The camera tray of a mapping airplane is screwed up into the foam fuselage from below. Design the piece that takes those screws and spreads their pull; one sits across each end of the belly opening, 4,000 a year in all.

Measure from the middle of its outer long edge. The foam seat is 130.2 mm across and may be up to 28 deep. Foam supports the first 10 mm from the outer edge over the full width; further in, only the ends rest on it. Two M3 tee nuts, with a 4 mm barrel 2.5 long and a 10 mm flange, go in from above, 32 mm either side of the middle and 17.5 mm in. On one piece a 10 x 14 mm socket is taped down 48 mm from the middle, 5 to 19 mm in.

A hard landing or the parachute pulls each piece down with 100 N.

Screws would tear out of foam, so this is a washer on a large scale. I cut it by laser from 3 mm birch plywood: the tee nut's 2.5 mm barrel just fits in that, and the sheet glues flat to the seat.

It is 130 x 25 mm. The 10 mm strip of foam under the outer edge alone gives 1,300 mm², so 100 N presses on it with 0.08 MPa on average. The nuts sit 7.5 mm beyond that strip, so its inner edge is pressed harder, and glue must hold the outer edge down.

The nut holes are 4.2 mm, 64 mm apart. Each 10 mm flange keeps 2.5 mm of wood to the inner edge. A slot of 44 x 9 mm lies between them and ends 5 mm short of the flanges. The ends stay plain, so the socket has a flat place. Turned half round, the same piece serves at the other end of the opening.

CAD program (CadQuery, mm):

```python
"""Payload rail. The origin is the middle of its underside; the outer long edge lies at y = 12.5, and z points up."""

import cadquery as cq

GLUE = 0.1  # bond line
PLY = 3
RAIL = (130, 25)
RAIL_NUT = (32, 5)
TRAY_NUT = (3, 4, PLY - 0.5, 10)

rail = (
    cq.Workplane("XY")
    .rect(*RAIL)
    .pushPoints([(RAIL_NUT[0], -RAIL_NUT[1]), (-RAIL_NUT[0], -RAIL_NUT[1])])
    .circle(TRAY_NUT[1] / 2 + GLUE)
    .extrude(PLY)
)
rail = rail.cut(
    cq.Workplane("XY")
    .center(0, -2)
    .slot2D(2 * RAIL_NUT[0] - 20, 9)
    .extrude(PLY)
)

result = rail
```
